This is the lower half of the protective cage round a 33 g toy quadcopter, and the craft stands on it. Take the floor under the centre as datum, with z up. Four motor axes stand at x, y = ±22 mm. The body's four feet, 3.6 mm across, end at z = 2.4, 0.9 mm to +x of each axis, with 1.1 mm pilots for 1.4 mm screws with 2.7 mm heads, 1.15 mm high. Sockets of 2.3 mm, 3.2 mm deep, open downward at z = 8.5, 2.7 mm to -x of each axis.

The upper half meets it at z = 31, where its outside radius is 65 mm. Eight spigots, 2.9 mm across and 1.2 mm long, point down at radius 61.4, 11.5° each side of the diagonals, with the same pilots. A wall bump pushes the rim inward with 5 N, and it must spring back. A fall may bring 26 N, which may bend it but not break it. Indoor use, at times damp; 100,000 a year.

The base has to bend without breaking and weigh little, so I mould it in polypropylene as an open basket of ribs 1.3 mm thick. It narrows all the way down from the rim and draws straight off its mould.

The push at the rim runs down the four diagonal ribs, so these are deepened inward, from 1.6 mm at the rim to 3 mm near the floor. They must be cut down beside the feet, and there they widen with a 6 mm radius, so that bending doesn't gather at the root. A floor ring 65 mm across ties them together.

Pads 2.4 mm high seat the feet. Posts of 2.1 mm reach 3 mm into the body's sockets and locate it; because all stand to -x of the axes, a body turned round won't fit. Lugs of 4.8 mm take the spigots in 2.86 mm bores, a light press. All screw heads sink into 3 mm recesses from below.

The model, in CadQuery:

```python
"""Cage base."""

import math
import cadquery as cq

FINE_DRAFT = 0.6  # degrees, on ribs and bosses
CAGE_R = 65
EQUATOR = 31  # where dome and base meet
RIB_T = 1.3
RIB_W = 2
TIE_W = 1.8  # spokes of the base, at the floor
BLEND = 1.2  # radius where ribs meet
BAR_H = 2.3  # each half of a joint bar
RING_R = 31.4  # floor ring, to its middle
RING_W = 2.2
BOWL_VIA = (54, 10.5)  # radius and height of a point on the base's outer arc
ARCH_HALF = 36.5  # half width of a side window, projected on the plane that touches the equator
BASE_ARCH = (50, 33, 41)
LUG_D = 4.8
LUG_R = 61.4
LUG_ANGLE = 11.5  # each side of a bar's middle
BASE_LUG_H = 3.2
SPIGOT = (2.9, 1.2)  # under each lug of the dome, a push fit in the base's lug
SPIGOT_GRIP = 0.04
LUG_RECESS_H = 1.2
KEEL = (3, 2.5, 1.6)  # depth of the base's four long ribs at the floor, half way and at the bar; they take a knock on the cage
KEEL_W = 1.6
ROOT_BLEND = 6  # radius with which each of them widens into its pad, since it is cut down there to clear the foot
PAD_H = 2.4  # seats under the feet
PAD_W = 4.8
POST_D = 2.1
POST_X = -2.7  # from the motor's axis; all four stand on one side, so the body fits one way only
POST_TOP = 11.5
CLEAR_D = 1.6
RECESS_D = 3
RECESS_H = 1.3
LEAD_IN = 0.3
MOTOR_XY = 22
POD_BOTTOM = 8.5
FOOT_D = 3.6
FOOT_X = 0.9
MOTOR_R = MOTOR_XY * math.sqrt(2)
ARMS = [-45, 225, 135, 45]  # front left, front right, rear right, rear left

PODS = [(MOTOR_R * math.cos(math.radians(arm)), MOTOR_R * math.sin(math.radians(arm))) for arm in ARMS]
LUG_ANGLES = [arm + side * LUG_ANGLE for arm in ARMS for side in (-1, 1)]
FEET = [(x + FOOT_X, y) for x, y in PODS]


def turned(shape, angles):
    """A copy of the shape at each angle about the cage's axis."""
    return cq.Workplane("XY").newObject([shape.rotate((0, 0, 0), (0, 0, 1), angle).val() for angle in angles])


def bowl_arc(at_floor, half_way, at_rim):
    """Three points of an arc that lies so far inside the base's skin."""
    shift = half_way / math.sqrt(2)
    return (RING_R, at_floor), (BOWL_VIA[0] - shift, BOWL_VIA[1] + shift), (CAGE_R - at_rim, EQUATOR)


def bowl_form(inset):
    """The solid bowl whose skin, or what lies inset under it, the base's ribs follow: an arc from the equator to a flat floor."""
    floor, via, rim = bowl_arc(inset, inset, inset)
    return (
        cq.Workplane("XZ")
        .moveTo(*rim)
        .threePointArc(via, floor)
        .lineTo(0, inset)
        .lineTo(0, EQUATOR)
        .close()
        .revolve(360, (0, 0, 0), (0, 1, 0))
        .rotate((0, 0, 0), (0, 0, 1), 20)
    )


def side_windows(arch, grow):
    """Four oval cones that open the sides; grow moves their edge across the arch rib."""
    apex, middle, rise = arch
    half = ARCH_HALF + grow * (1 + (ARCH_HALF / CAGE_R) ** 2)
    rise += grow * (1 + (rise / CAGE_R) ** 2)
    ovals = [
        cq.Workplane("YZ", origin=(CAGE_R * share, 0, apex + (middle - apex) * share))
        .ellipse(rise * share, half * share, rotation_angle=90)
        .val()
        for share in (0.45, 1.1)
    ]
    cone = cq.Workplane(obj=cq.Solid.makeLoft(ovals, True))
    return turned(cone, (0, 90, 180, 270))


def cage_half(spokes):
    """Spokes, arches and joint bars cut from a thin skin, and the lugs."""
    tab = CAGE_R - LUG_R - RIB_T / 2
    lug = (
        cq.Workplane("XY")
        .circle(LUG_D / 2)
        .extrude(-BASE_LUG_H)
        .union(cq.Workplane("XY").center(tab / 2, 0).rect(tab, LUG_D - 0.4).extrude(-BAR_H))
        .translate((LUG_R, 0, EQUATOR))
    )
    half = (
        spokes
        .union(cq.Workplane("XY", origin=(0, 0, EQUATOR)).box(3 * CAGE_R, 3 * CAGE_R, 2 * BAR_H))
        .union(side_windows(BASE_ARCH, RIB_W / 2))
        .cut(side_windows(BASE_ARCH, -RIB_W / 2))
        .intersect(bowl_form(0).cut(bowl_form(RIB_T)))
    )
    middle = bowl_form(RIB_T / 2).shells().val()

    def is_crossing(edge):
        """Whether the edge runs through the skin, where two ribs meet."""
        if edge.Length() >= 3 * RIB_T:
            return False
        p = edge.positionAt(0.5)
        if abs(p.z - EQUATOR) <= 1 or math.hypot(p.x, p.y) <= RING_R + 8:
            return False
        return middle.distance(cq.Vertex.makeVertex(p.x, p.y, p.z)) < 0.2

    return half.edges().filter(is_crossing).fillet(BLEND).union(turned(lug, LUG_ANGLES))


def keel():
    """Deepens a long rib of the base inward, most where it leaves the foot, and widens it into the pad."""
    back, edge = bowl_arc(*[RIB_T / 2] * 3), bowl_arc(*KEEL)
    seat = MOTOR_R + FOOT_X + FOOT_D / 2
    clearance = (
        cq.Workplane("XZ")
        .polyline([(0, PAD_H), (seat, PAD_H), (seat + PAD_H, 2 * PAD_H), (0, 2 * PAD_H)])
        .close()
        .extrude(PAD_W, both=True)
    )
    plan = (
        cq.Sketch()
        .rect(2.2 * CAGE_R, KEEL_W)
        .circle(RING_R + (RING_W + KEEL_W - TIE_W) / 2)
        .clean()
        .vertices()
        .filter(lambda v: math.hypot(v.X, v.Y) < CAGE_R)
        .fillet(ROOT_BLEND)
        .reset()
    )
    return (
        cq.Workplane("XZ")
        .moveTo(*back[0])
        .threePointArc(back[1], back[2])
        .lineTo(*edge[2])
        .threePointArc(edge[1], edge[0])
        .close()
        .extrude(PAD_W / 2, both=True)
        .cut(clearance)
        .intersect(cq.Workplane("XY").placeSketch(plan).extrude(EQUATOR + 1, taper=FINE_DRAFT))
    )


# spokes and floor ring, drawn at the top and narrowing towards the floor
grow = EQUATOR * math.tan(math.radians(FINE_DRAFT))
star = cq.Sketch()
for turn in (0, 45, 90, 135):
    star = star.rect(2.2 * CAGE_R, TIE_W + 2 * grow, angle=turn)
star = (
    star.circle(RING_R + RING_W / 2 + grow)
    .clean()
    .vertices()
    .filter(lambda v: math.hypot(v.X, v.Y) < CAGE_R and min(abs(v.X), abs(v.Y)) > MOTOR_XY / 2)
    .fillet(ROOT_BLEND)
    .reset()
    .vertices()
    .filter(lambda v: math.hypot(v.X, v.Y) < CAGE_R and min(abs(v.X), abs(v.Y)) < TIE_W)
    .fillet(BLEND)
    .reset()
)
spokes = (
    cq.Workplane(cq.Plane((0, 0, EQUATOR + 1), (1, 0, 0), (0, 0, -1)))
    .placeSketch(star)
    .extrude(EQUATOR + 2, taper=FINE_DRAFT)
)

pads = (
    cq.Workplane("XY")
    .pushPoints([(x + (POST_X + FOOT_X) / 2, y) for x, y in PODS])
    .slot2D(FOOT_X - POST_X + PAD_W, PAD_W)
    .extrude(PAD_H)
)

r = POST_D / 2
post = (
    cq.Workplane("XZ")
    .polyline([
        (0, PAD_H),
        (r + 0.8, PAD_H),
        (r + 0.2, PAD_H + 1.5),
        (r, POD_BOTTOM),
        (r, POST_TOP - 0.4),
        (r - 0.3, POST_TOP),
        (0, POST_TOP),
    ])
    .close()
    .revolve(360, (0, 0, 0), (0, 1, 0))
    .val()
)
posts = (
    cq.Workplane("XY")
    .pushPoints([(x + POST_X, y) for x, y in PODS])
    .eachpoint(lambda loc: post.moved(loc))
)

# screw recess, clearance and spigot bore of a lug, from below to the equator
bore = (SPIGOT[0] - SPIGOT_GRIP) / 2
lug_bottom = EQUATOR - BASE_LUG_H
lug_hole = (
    cq.Workplane("XZ")
    .polyline([
        (0, lug_bottom),
        (RECESS_D / 2, lug_bottom),
        (RECESS_D / 2, lug_bottom + LUG_RECESS_H),
        (CLEAR_D / 2, lug_bottom + LUG_RECESS_H),
        (CLEAR_D / 2, EQUATOR - SPIGOT[1]),
        (bore, EQUATOR - SPIGOT[1]),
        (bore, EQUATOR - LEAD_IN),
        (bore + LEAD_IN, EQUATOR),
        (0, EQUATOR),
    ])
    .close()
    .revolve(360, (0, 0, 0), (0, 1, 0))
    .translate((LUG_R, 0, 0))
)

base = (
    cage_half(spokes)
    .cut(cq.Workplane("XY").cylinder(2 * PAD_H, RING_R - RING_W / 2))
    .union(pads)
    .union(turned(keel(), ARMS))
    .union(posts)
    .cut(turned(lug_hole, LUG_ANGLES))
    # screws into the feet
    .cut(cq.Workplane("XY").pushPoints(FEET).circle(CLEAR_D / 2).extrude(PAD_H))
    .cut(cq.Workplane("XY").pushPoints(FEET).circle(RECESS_D / 2).extrude(RECESS_H))
)

result = base
```
